- Stiffens a drone's battery tray from below, one under each end.
- Datum: tray centre, x across the aircraft.
- The tray is 4 mm aluminium sheet, 280 mm wide in x. Strap slots at x = ±56 and ±88, 12 mm wide, leave only a 25 mm strip of sheet at each end to carry load across. This part lies under that strip.
- The tray is held at x = ±135 and carries 245 N, spread over its middle 180 mm. A hard landing multiplies that by 6.5.
- Fixing: 4 mm countersunk blind rivets from above, at x = ±102 and ±122.
- Rain and grit.
- 2,000 a year.

Bending is worst in the middle, x = 0. There the moment is 122.5 x (135 - 45) = 11,030 N mm for each g, so 5,510 N mm for each of the two rails, if the sheet helps nothing.

A 10 mm square tube with a 2 mm wall has a section modulus of 145 mm³. That gives 247 MPa in a hard landing. The strip of sheet bends along and takes about a sixth, which leaves 209 MPa; 6061-T6 yields at 240 MPa or more. An 8 x 2 mm tube would still see 316 MPa and stay bent.

The flat top lies against the sheet, and a hollow section leaves room for the rivets' bulbs. Standard tube only needs sawing to 260 mm, drilling and anodising.

The four 4.1 mm holes go through the top wall alone, so the bottom wall stays whole. They lie outside the slots, two at each end, where the bending is small.

CAD program (CadQuery, mm):

```python
"""Tray rail. The origin is the tube's own centre, 109.5 mm along y from the tray's centre and 5 mm below the sheet; z points up."""

import cadquery as cq

RIVET_D = 4
RAIL = 10
RAIL_WALL = 2
RAIL_CORNER = 0.5
RAIL_LENGTH = 260
RAIL_RIVET_X = (102, 122)

RAIL_HOLES = [s * x for s in (1, -1) for x in RAIL_RIVET_X]

rail = cq.Workplane("XY").box(RAIL_LENGTH, RAIL, RAIL).edges("|X").fillet(RAIL_CORNER)
rail = rail.cut(cq.Workplane("XY").box(RAIL_LENGTH, RAIL - 2 * RAIL_WALL, RAIL - 2 * RAIL_WALL))

rivet_holes = (
    cq.Workplane("XY")
    .pushPoints([(x, 0) for x in RAIL_HOLES])
    .circle((RIVET_D + 0.1) / 2)
    .extrude(RAIL)
)

result = rail.cut(rivet_holes)
```
